Under a spray drone's landing skids, something soft must meet the ground at both ends.

- The skid is a round 18 mm tube with a closed end, whose plug is no wider than the tube.
- From the plug's outer face, 209 mm are free before a clamp fitting begins. That fitting reaches 12 mm below the skid's axis and should stay clear of hard ground.
- Each end carries 114 N at rest, and 228 N in a hard landing.
- It must not creep along the skid or spin off, yet a worn one is changed by hand in the field, without glue.
- Stubble, gravel, mud and farm chemicals wear it, so it is a consumable: 12,000 a year for new machines alone.

As a consumable it should cost next to nothing, so it is a plain length cut from extruded foam tube, with no mould and no fastener.

The bore is 16.5 mm on an 18 mm skid. The foam stretches by 1.5 mm, about 9 %, and holds itself by that grip, and a worn sleeve pulls off by hand.

The outside is 38 mm, so the skid's axis stands 19 mm up and the fitting, at 12 mm, has 7 mm of air before the foam is squashed. About 10 mm of foam lies between tube and ground.

At 190 mm it uses most of the 209 mm and spreads the load along the skid, while 19 mm stay free beside the fitting. How far it flattens under 228 N depends on the foam's grade, and is to be tried on gravel.

The part in FreeCAD (millimetres):

```python
"""Skid sleeve, before it is stretched over the skid. The skid's axis is z, and z = 190 lies at the plug's outer face."""

import FreeCAD as App
import Part
from FreeCAD import Vector

SKID_D = 18
FOAM_D = 38
FOAM_LENGTH = 190
FOAM_GRIP = 1.5

FOAM_WALL = (FOAM_D - SKID_D + FOAM_GRIP) / 2
d = FOAM_D
wall_thickness = FOAM_WALL
length = FOAM_LENGTH

tube = Part.makeCylinder(d / 2, length)
tube = tube.cut(Part.makeCylinder(d / 2 - wall_thickness, length))

result = tube
Part.show(result)
```
